This cover closes the open front of an electrical box, 600 x 400 outside, that holds 380 V terminals and controls behind a laminator's side panel. Measured back from the box's open edge, a screw of 4.8 sits 8 behind it in the middle of each 400 mm end, while a cable entry on top and a connector on one end come to within about 21 of it; the side panel hangs 35 in front of the edge. The cover is taken off for wiring and must be earthed through an M6 stud 20 long, and 180 are needed a year.

People must be kept from live terminals, yet an electrician should get in quickly, so the cover is a shallow lid that slips over the box and is held by two screws.

It is DC01 sheet, 2 thick, laser-cut and folded on four sides, and painted once the earth stud is welded on. The corners stay open and need no welding. Outside it measures 606 x 406, which leaves 1 between the flanges and the box on each side. A gap of 0.2 would be too little: paint of about 0.08 on both the cover and the box takes 0.16 of it, and folding can put either of them out by 0.5 across its width, so the cover might not go on. Together, paint and folding take up to 1.32 of the 2 that the cover now has across its width.

The flanges are 20 deep and lap the box by 16. That is enough to take the screws 8 behind the edge with 5 of metal beyond their holes, and it still ends about 5 short of the connector and cable entry. A deeper flange would soon meet them. The holes are 5.5 for screws of 4.8. The face lies 4 in front of the box's edge, well clear of the side panel.

The part in CadQuery (millimetres):

```python
"""Field box cover."""

import cadquery as cq

FIELD_W = 600
FIELD_H = 400
FIELD_T = 2
SLIP_GAP = 1  # on each side of the box, for paint and folding errors


def folded(plane, across, depth, thick):
    """Section of a sheet bent at right angles; the usual inside radius is one thickness."""
    edge = across / 2
    bend = 2 * thick
    return (
        cq.Workplane(plane)
        .moveTo(-edge, -depth)
        .lineTo(-edge, -bend)
        .tangentArcPoint((-edge + bend, 0), relative=False)
        .lineTo(edge - bend, 0)
        .tangentArcPoint((edge, -bend), relative=False)
        .lineTo(edge, -depth)
        .lineTo(edge - thick, -depth)
        .lineTo(edge - thick, -bend)
        .tangentArcPoint((edge - bend, -thick), relative=False)
        .lineTo(-edge + bend, -thick)
        .tangentArcPoint((-edge + thick, -bend), relative=False)
        .lineTo(-edge + thick, -depth)
        .close()
    )


def pan(width, height, depth, thick):
    """A sheet with its face on z = 0 and four flanges folded back."""
    sides = folded("XZ", width, depth, thick).extrude(height / 2 - 2 * thick, both=True)
    ends = folded("YZ", height, depth, thick).extrude(width / 2 - 2 * thick, both=True)
    return sides.union(ends)


width = FIELD_W + 2 * (FIELD_T + SLIP_GAP)
cover = pan(width, FIELD_H + 2 * (FIELD_T + SLIP_GAP), 20, FIELD_T)
drill = (
    cq.Workplane("YZ")
    .center(0, -8 - 2 * FIELD_T)
    .circle(5.5 / 2)
    .extrude(width / 2 + 1, both=True)
)

result = cover.cut(drill)
```
